- Holds the rubber stop that ends a wheel arm's upward travel in a mobile robot.
- Datum: the underside of an 8 mm deck; the part hangs from it.
- From above comes a countersunk M6 screw that reaches 12 mm below the datum.
- The rubber stop is 20 mm across, has an M6 stud 6 mm long, and must seat 48 mm below the datum.
- A tyre's side passes 30 mm from the axis.
- Load: about 400 N straight up when the wheel hits a lump.
- Yearly need: 600.

The load runs straight along the part, so a plain round post does the job. I saw it from 20 mm aluminium bar, the same diameter as the rubber stop, so the stop's foot is backed, but for a rim of 0.5 mm at the chamfer. The tyre still clears it by 20 mm.

Both ends are faced to a length of 48 mm, chamfered 0.5 mm and tapped M6, 18 mm deep. The post is the same from either end and can't be fitted wrongly. With drills running 21 mm deep, 6 mm of solid metal is left between the holes.

At 400 N the tapped section carries 400 / 286 mm² = 1.4 MPa. Strength doesn't set the diameter; the stop's seat does.

The model, in build123d:

```python
"""Bump post. Hangs under the deck, with the rubber stop that ends the arm's way up.

Drawn upside down: z = 0 is the deck's underside, and z points down.
"""

from build123d import *

POST_D, POST_THREAD = 20, 18
BUMP_POST_L = 48
FROM_BELOW = (Align.CENTER, Align.CENTER, Align.MIN)
PITCH = {3: 0.5, 4: 0.7, 5: 0.8, 6: 1, 8: 1.25}


def blind_thread(d, depth):
    """A tapped hole at the open places, drilled three pitches deeper."""
    from_above = (Align.CENTER, Align.CENTER, Align.MAX)
    Cylinder(d / 2, depth, align=from_above, mode=Mode.SUBTRACT)
    Cylinder((d - PITCH[d]) / 2, depth + 3 * PITCH[d], align=from_above, mode=Mode.SUBTRACT)


length = BUMP_POST_L

with BuildPart() as part:
    Cylinder(POST_D / 2, length, align=FROM_BELOW)
    chamfer(part.edges().filter_by(GeomType.CIRCLE), 0.5)
    for end in (Plane.XY.offset(length), Plane.YX):
        with Locations(end):
            blind_thread(6, POST_THREAD)

result = part.part
```
